Where two links of a robot arm meet, twelve countersunk screws sit in a groove round the joint, and something has to cover them. The groove's floor is Ø158, it is 13 mm wide, and the port round it is Ø159.4 before 0.12 mm of paint. On the arm's foot, which is cast with a taper, the port grows to Ø160 at the groove's far edge. The screw heads lie 0.25 mm below the floor. The cover must go on sideways over the assembled arm, stay put through knocks and shaking, and come off again for service without damage. People lead the arm by hand, so nothing sharp may stick out. It carries no other load. Each arm has three such seams, which makes 1,500 a year.

An open ring that springs into the groove needs no fixing of its own. It is laser-cut from strip, rolled and polished, which needs no special tool at 1,500 a year. The program draws it as it sits, with a bore of Ø158 like the groove's floor. Rolled to that size it would have no grip and would rattle. So it is rolled 15° further round, to Ø151.6 inside, and its ends lap by 19 mm until it is on the arm.

Thickness is 0.8 mm, so the ring's outside is Ø159.6 and ends level with the paint, or up to 0.35 mm below it on the foot. To go on sideways it has to be pulled open. Where it is bent fully straight, the stress is 193,000 × 0.4 / 76.2 = 1,010 MPa. Soft stainless would stay bent; 301 in spring temper comes back.

The ring is 12.6 mm wide, which leaves 0.4 mm of play in the groove. Its ends stand 1 mm apart, enough to start a thin blade. All long edges are broken by 0.2 mm, so that a hand sliding along the arm meets no burr. The edges of the two ends are broken by 0.2 mm too, because a hand sliding round the arm crosses them.

CAD program (FreeCAD, mm):

```python
"""Large seam band."""

import math
import FreeCAD as App
import Part
from FreeCAD import Vector

GROOVE_DEPTH = 1
BAND_THICKNESS = 0.8
BAND_GAP = 1
BAND_EDGE = 0.2  # broken on all edges, also at the ends, as the band is polished

radius = 80
band = 13

groove_radius = radius - GROOVE_DEPTH
band_width = band - 0.4
band_angle = round(360 - math.degrees(BAND_GAP / groove_radius), 1)


def ring_section(inside, outside, start, end):
    """The face that is revolved about z."""
    corners = [(inside / 2, start), (outside / 2, start), (outside / 2, end), (inside / 2, end)]
    points = [Vector(r, 0, z) for r, z in corners]
    return Part.Face(Part.makePolygon(points + points[:1]))


def make_band():  # as it sits; it is rolled 15 degrees further round, so that it grips
    section = ring_section(2 * groove_radius, 2 * (groove_radius + BAND_THICKNESS), 0, band_width)
    shape = section.revolve(Vector(0, 0, 0), Vector(0, 0, 1), band_angle)
    upright = [e for e in shape.Edges if e.BoundBox.ZLength > band_width / 2]
    shape = shape.makeChamfer(BAND_EDGE, upright)  # across the two ends
    for z in (0, band_width):  # all round both sides
        side = [e for e in shape.Edges if abs(e.CenterOfMass.z - z) < 0.001]
        shape = shape.makeChamfer(BAND_EDGE, side)
    return shape


result = make_band()
Part.show(result)
```
